Each end of an air cylinder has a screw-in valve that throttles the air going out and lets it in freely. Design its body. Depths run from the sealing face of its pocket.

- Pocket: 10.3 mm mouth, 1.5 mm deep, for an O-ring 8.5 x 1; M10 x 0.75 to 9.7 mm; 8.5 mm bore from 15.5 to 19 mm; bottom at 19.6 mm.
- Air passes between a side way at 12.5 mm and a way in the bottom. Exhaust runs one way at one end of the cylinder and the other way at the other.
- One-way lip seal: 5.5 x 8.5 x 2.3 mm.
- Needle: M7 x 0.5 thread, O-ring in a 5.5 mm bore, cone closing a 4 mm hole at 14.3 mm. It must stay captive under a 0.8 mm wire ring and take an M5 x 0.5 lock nut, 8 mm across flats, on its 5 mm stem on top.
- 1.0 MPa; 8,000 a year.

The body is all diameters on one axis, so it is turned from free-cutting steel bar; only the hexagon and the cross holes need other cuts.

A 14 mm collar seats on the cover and traps the O-ring on an 8.7 mm neck. Above it a 12 mm hexagon rises to 5 mm, and its top face takes the lock nut.

Below the thread the body narrows to a 7 mm waist, level with the side way. Two cross drillings of 3 mm make four openings there, 28 mm² in all, more than the 4 mm hole at the needle, so the needle does the metering.

The one-way seal sits below the waist, in a groove with a 5.5 mm root and 2.6 mm wide. The groove has equal sides, so the seal goes in either way up and one body serves both ends of the cylinder. The wall is only 0.75 mm there, as it is at the waist.

A groove above the needle's thread holds the wire ring. A cone at 30° to the axis leads the needle's O-ring into its bore.

The model, in build123d:

```python
"""Valve body."""

from math import radians, tan
from build123d import *

LEAD_ANGLE = 30  # to the axis, of the cone at the mouth of the needle's seal bore
STOP_WIRE = 0.8
STOP_GROOVE_W = 0.9
STOP_ENTRY = 0.1
VALVE_HEX = 12
VALVE_TOP = 5
VALVE_COLLAR_D = 14
VALVE_COLLAR_H = 2
VALVE_RING_ROOT = 8.7
RING_GROOVE_W = 1.5
VALVE_THREAD = 10
VALVE_THREAD_L = 8.5
VALVE_L = 18.7
WAIST_Z, WAIST_D, WAIST_END, CROSS_HOLE_D = -12.5, 7, -15, 3  # four holes
CHECK_Z, CHECK_ROOT, CHECK_W, CHECK_LAND = -15.6, 5.5, 2.6, 7.3
NEEDLE_BORE, NEEDLE_MOUTH, NEEDLE_SEAT_Z, ORIFICE_D, NEEDLE_TAPPED_Z, NEEDLE_DRILLED_Z = 5.5, 6.3, -14.3, 4, -4.4, -5.2
NEEDLE_D = 7
NEEDLE_PITCH = 0.5
NEEDLE_STOP_Z = 4.2


def polygon(points, plane=Plane.XY):
    """A flat face through these corners."""
    return plane * Face(Wire.make_polygon([(a, b, 0) for a, b in points]))


def about_z(profile):
    """The half section of a round piece along Z, from (diameter, z) corners."""
    return polygon([(d / 2, z) for d, z in profile], Plane.XZ)


def groove(d, root, start, end):
    return [(d, start), (root, start), (root, end), (d, end)]


def stepped_hole(*steps, point=True):
    """A hole down from z = 0, in steps of (diameter, depth); the last ends in a 118 degree point."""
    profile, depth = [(0, 5)], -5
    for d, to in steps:
        profile += [(d, -depth), (d, -to)]
        depth = to
    profile.append((0, -depth - point * steps[-1][0] / 2 / tan(radians(59))))
    return Solid.revolve(about_z(profile), 360, Axis.Z)


def lead_in(d, bore, z):
    """The cone from d down to a seal's bore, which begins at z."""
    return Solid.revolve(about_z([(0, z), (d, z), (bore, z - (d - bore) / 2 / tan(radians(LEAD_ANGLE))), (0, z - (d - bore) / 2 / tan(radians(LEAD_ANGLE)))]), 360, Axis.Z)


def stop_groove(d, z, top):
    """The mouth above a needle's thread d, from top, and the snap ring's groove from z down."""
    low = z - STOP_GROOVE_W
    return Solid.revolve(about_z([(0, top), (d + STOP_ENTRY, top), (d + STOP_ENTRY, z), (d + STOP_WIRE, z), (d + STOP_WIRE, low), (0, low)]), 360, Axis.Z)


VALVE_SHANK = [(VALVE_RING_ROOT, 0), (VALVE_RING_ROOT, -RING_GROOVE_W), (VALVE_THREAD, -RING_GROOVE_W), (VALVE_THREAD, 0.5 - VALVE_THREAD_L),
               (VALVE_THREAD - 1, -VALVE_THREAD_L), (WAIST_D, -VALVE_THREAD_L), (WAIST_D, WAIST_END), (CHECK_LAND, WAIST_END),
               *groove(CHECK_LAND, CHECK_ROOT, CHECK_Z, CHECK_Z - CHECK_W), (CHECK_LAND, 0.3 - VALVE_L), (CHECK_LAND - 0.6, -VALVE_L)]
VALVE_CROWN = [(VALVE_HEX - 0.4, VALVE_TOP), (VALVE_COLLAR_D, VALVE_TOP - 0.7)]

with BuildPart() as valve:
    revolve(about_z([(0, VALVE_TOP), *VALVE_CROWN, (VALVE_COLLAR_D, 0), *VALVE_SHANK, (0, -VALVE_L)]), Axis.Z)
    with BuildSketch(Plane.XY.offset(VALVE_COLLAR_H)):
        Circle(VALVE_COLLAR_D)
        RegularPolygon(VALVE_HEX / 2, 6, major_radius=False, mode=Mode.SUBTRACT)
    extrude(amount=VALVE_TOP, mode=Mode.SUBTRACT)
    with Locations((0, 0, VALVE_TOP)):
        add(stepped_hole((NEEDLE_D, VALVE_TOP - NEEDLE_TAPPED_Z), (NEEDLE_D - NEEDLE_PITCH, VALVE_TOP - NEEDLE_DRILLED_Z),
                         (NEEDLE_BORE, VALVE_TOP - NEEDLE_SEAT_Z), (ORIFICE_D, VALVE_TOP + VALVE_L + 1), point=False), mode=Mode.SUBTRACT)
    add([stop_groove(NEEDLE_D, NEEDLE_STOP_Z, VALVE_TOP), lead_in(NEEDLE_MOUTH, NEEDLE_BORE, NEEDLE_DRILLED_Z)], mode=Mode.SUBTRACT)
    with Locations(Location((0, 0, WAIST_Z), (90, 0, 0)), Location((0, 0, WAIST_Z), (0, 90, 0))):
        Cylinder(CROSS_HOLE_D / 2, VALVE_HEX, mode=Mode.SUBTRACT)

result = valve.part
```
